- The sliding tube of a keg coupler. It pushes the keg's valve open, carries beer up its middle and switches the gas round its outside.
- Datum: its axis; z = 0 is its lower end with the valve open, 10 mm below the keg's face. It lifts 11.2 mm to close.
- Keg valve: bore 35.7 mm, fixed centre disc 19 mm, 450 N upwards.
- Keg seal: ridge 35 mm across, to be pressed down to z = 13 (about 100 N). Its lip, bore 28 mm, has its underside at z = 11.4 and must be raised at the end of the lift.
- Body: bore 23.5 mm from z = 37 to 73, wider below; O-rings at z = 40 and 69, 22.95 mm inside when fitted. Gas enters between them, and must pass only with the valve open.
- Lever lugs: 11 mm round, faces 18.2 mm apart, at z = 80.9.
- Top: G5/8 male, ending at z = 107.8; holds a 10 mm check ball and its retainer, 17.2 mm over its grips and 2.5 mm deep.
- 3 bar, beer, line cleaner; 10,000 a year.

The bell is 32 mm outside and 22 mm inside, so it enters the valve's bore and clears the disc. Its rim is only 2.5 mm high, with a 25 mm neck above: on the way up the rim catches the seal's lip for the last 2.3 mm. A 37 mm flange at z = 13 covers the seal's ridge, and twelve 2.5 mm holes let gas through it.

The stem runs at 23.42 mm. Between the O-rings it narrows to 21.4 mm and feeds four flutes, 1.1 mm deep, that pass under the lower ring when the valve is open. Lifted, both rings sit on full lands. The thread, at 22.91 mm, slips through the fitted rings.

Slots 11.3 mm high leave flats 17.8 mm apart for the lugs. The 15 mm bore behind them leaves a 1.4 mm wall, which any shift of the core will thin. Above it a 6.5 mm throat opens in a 45° cone for the ball.

It is investment cast hollow in stainless 304, then turned and milled where it seals and slides.

The model, in CadQuery:

```python
"""Probe."""

from math import cos, radians, sin, tan
import cadquery as cq

PORT_D = 22.91
PORT_RELIEF_D, PORT_RELIEF, PORT_CHAMFER = 20, 3, 1.3
GASKET_T = 2
GASKET_SQUEEZE = 0.3
HINGE_Z = 86
LEVER_TILT = 11  # below level, latched
LUG_AT = 26.5
LUG_Z = HINGE_Z - LUG_AT * sin(radians(LEVER_TILT))
PROBE_D, PROBE_NECK_Z, PROBE_CONE = PORT_D, 92.8, 2.5
BEER_ADAPTOR_AT = 97.5
LAND_D, LAND_TO, LAND_CONE = 23.42, 71, 1  # runs in the bore and its O-rings
BELL_D, BELL_RIM, BELL_NECK_D, BELL_BORE, BELL_DEPTH = 32, 2.5, 25, 22, 12.5
FLANGE_D, FLANGE_Z, FLANGE_T, VENTS, VENT_D, VENT_CIRCLE = 37, 13, 1.5, 12, 2.5, 29
WAIST_D, WAIST_FROM, WAIST_TO, WAIST_CONE = 21.4, 42.5, 56, 3  # stays between the O-rings, and leads the gas to the flutes
FLUTE_Z, FLUTE_BALL, FLUTE_ARC, FLUTE_DEPTH, FLUTE_ANGLE = 41, 4, 13, 1.1, 30  # four pass the gas under the lower O-ring; the lands between keep it in its groove
BEER_BORES = ((19, 73), (15, 87))  # diameter and depth: the wide one is bored, the narrow one cored to size
BORE_ROOF, BORE_ROOF_R = 1.5, 2  # the cored bore's roof rises to the throat
SEAT_HOLE, SEAT_D, SEAT_APEX, BALL_ROOM = 6.5, 12, 87.5, 15
SLOT_W, SLOT_FLATS = 11.3, 17.8
RETAINER_D = 17
RETAINER_H = 2.5
SOCKET = 12
PORT_DEPTH = SOCKET - GASKET_T + GASKET_SQUEEZE
PROBE_TOP = BEER_ADAPTOR_AT + PORT_DEPTH
FLUTE_X, FLUTE_Y = [(LAND_D / 2 - FLUTE_DEPTH + FLUTE_BALL / 2) * f(radians(FLUTE_ANGLE)) for f in (sin, cos)]  # the ball's centre where it lies deepest


def outline(points):
    """A sketch through (x, y) corners; a third number rounds that corner."""
    corners = [p[:2] for p in points]
    sketch = cq.Sketch().polygon([*corners, corners[0]])
    for x, y, radius in (p for p in points if len(p) == 3):
        sketch = sketch.reset().vertices(cq.selectors.NearestToPointSelector((x, y, 0))).fillet(radius)
    return sketch.reset()


def turned(points):
    """A solid of revolution about z through (r, z) corners."""
    return cq.Workplane("XZ").placeSketch(outline(points)).revolve(360, (0, 0, 0), (0, 1, 0))


def port_thread(start, end):
    """(r, z) corners of a G5/8 male end: relief, thread and chamfer."""
    r = PORT_D / 2
    return [(PORT_RELIEF_D / 2, start), (PORT_RELIEF_D / 2, start + PORT_RELIEF), (r, start + PORT_RELIEF), (r, end - PORT_CHAMFER), (r - PORT_CHAMFER, end)]


def drill_point(d, to_d, z, way=1):
    """(r, z) corners where a hole ends at z in a 140 degree point and a smaller one goes on."""
    return [(d / 2, z), (to_d / 2, z + way * (d - to_d) / 2 * tan(radians(20)))]


def probe_bell():
    """(r, z) corners of the probe's outside, from the bell's rim to the top of the flange."""
    return [(BELL_D / 2, BELL_RIM, 0.5), (BELL_NECK_D / 2, BELL_RIM, 0.8), (BELL_NECK_D / 2, FLANGE_Z, 0.5), (FLANGE_D / 2, FLANGE_Z, 0.4), (FLANGE_D / 2, FLANGE_Z + FLANGE_T, 0.4)]


def probe_stem():
    """(r, z) corners of the probe's outside, from the flange up to the thread's relief."""
    r = LAND_D / 2
    return [(r, FLANGE_Z + FLANGE_T), (r, WAIST_FROM), (WAIST_D / 2, WAIST_FROM + WAIST_CONE), (WAIST_D / 2, WAIST_TO - WAIST_CONE), (r, WAIST_TO), (r, LAND_TO),
            (PROBE_D / 2, LAND_TO + LAND_CONE), (PROBE_D / 2, PROBE_NECK_Z - PROBE_CONE), (PORT_RELIEF_D / 2, PROBE_NECK_Z)]


def gas_holes():
    return (
        cq.Workplane("XY", origin=(0, 0, FLANGE_Z))
        .polarArray(VENT_CIRCLE / 2, 0, 360, VENTS)
        .circle(VENT_D / 2)
        .extrude(FLANGE_T)
    )


def cored_roof():
    """(r, z) corners where the cored beer bore closes in to the throat."""
    narrow, narrow_to = BEER_BORES[1]
    return [(narrow / 2, narrow_to, BORE_ROOF_R), (SEAT_HOLE / 2, narrow_to + BORE_ROOF)]


(wide, wide_to), (narrow, _) = BEER_BORES
probe = turned([
    (BELL_BORE / 2, 0), (BELL_D / 2, 0, 0.5), *probe_bell(), *probe_stem(), *port_thread(BEER_ADAPTOR_AT - 2, PROBE_TOP)[1:],
    # Retainer's seat, ball's room and cone, beer bore
    (RETAINER_D / 2, PROBE_TOP), (RETAINER_D / 2, PROBE_TOP - RETAINER_H), (BALL_ROOM / 2, PROBE_TOP - RETAINER_H), *drill_point(SEAT_D, BALL_ROOM, SEAT_APEX + SEAT_D / 2, -1)[::-1],
    (SEAT_HOLE / 2, SEAT_APEX + SEAT_HOLE / 2), *cored_roof()[::-1], *drill_point(wide, narrow, wide_to)[::-1],
    (wide / 2, BELL_DEPTH + (BELL_BORE - wide) / 2), (BELL_BORE / 2, BELL_DEPTH)])
probe = probe.cut(gas_holes())

# Flutes, which run out on an arc at both ends
for x in (-FLUTE_X, FLUTE_X):
    for y in (-FLUTE_Y - FLUTE_ARC, FLUTE_Y + FLUTE_ARC):
        flute = cq.Solid.makeTorus(FLUTE_ARC, FLUTE_BALL / 2, cq.Vector(x, y, FLUTE_Z), cq.Vector(1, 0, 0))
        probe = probe.cut(cq.Workplane(obj=flute))

# Slots for the lever's lugs
slots = (
    cq.Workplane("XY", origin=(0, 0, LUG_Z))
    .pushPoints([(0, side * (SLOT_FLATS + PROBE_D) / 2) for side in (1, -1)])
    .box(PROBE_D, PROBE_D, SLOT_W)
)
probe = probe.cut(slots)

result = probe
```
